- Holds one fixed rear wheel under a towing vehicle's rear shelf. Two per vehicle, 300 a year.
- Wheel: 100 diameter, 30 wide, on a sleeve 34 long with a 10.2 bore for an M10 bolt 55 long. All positions count from the wheel's centre.
- Shelf: steel, 4.76 thick, underside 75 above; it may be slotted.
- Body skin: inner face 25 outboard. The bolt's head is 6.4 high and must clear it.
- Load: 750 N upwards when the body heels onto one wheel while towing, with 90 N sideways at the floor.
- Indoor floor, dry.

The skin leaves no room for a fork's outer cheek: half the sleeve and the bolt's head already use 23.4 of the 25 mm. So the wheel hangs on one side of a single plate, which makes bending the question.

The load acts 21 mm from the plate's middle. At the axle, 750 × 21 plus 90 × 50 gives 20 N m. S235 plate of 7.94 mm, about 45 mm wide there less the hole, takes that at some 55 MPa. Sleeve, plate and lock nut together also suit the 55 mm bolt.

The plate widens to 96 mm at the top, for a long weld against the shelf. A 30 mm tab enters the shelf and places the bracket; it is 1 mm shorter than the shelf is thick, so it stays below the surface. Laser cutting finishes the shape, with no bend.

CAD program (build123d, mm):

```python
"""Rear wheel bracket. It hangs under the rear shelf, about the wheel's axis; the wheel is bolted to its outer face.
x = 0 is the plate's middle, 20.97 inboard of the wheel's centre; z points up."""

from build123d import *

FRAME = 4.76
HEAVY = 7.94
REAR_H = 125
REAR_D = 100
REAR_SLEEVE = (10.2, 18, 34)
REAR_LEG_W = 96
REAR_LEG_R = 17
REAR_LEG_TAB = 30
CUT = Mode.SUBTRACT

up = REAR_H - REAR_D / 2
with BuildPart() as leg:
    with BuildSketch(Plane.YZ) as flat:
        Polygon((-REAR_LEG_W / 2, up), (-REAR_LEG_R, -REAR_LEG_R), (REAR_LEG_R, -REAR_LEG_R), (REAR_LEG_W / 2, up), align=None)
        fillet(flat.vertices().group_by(Axis.Y)[0], REAR_LEG_R)
        with Locations((0, up)):
            Rectangle(REAR_LEG_TAB, 2 * (FRAME - 1))
        Circle(REAR_SLEEVE[0] / 2, mode=CUT)
    extrude(amount=HEAVY / 2, both=True)

result = leg.part
```
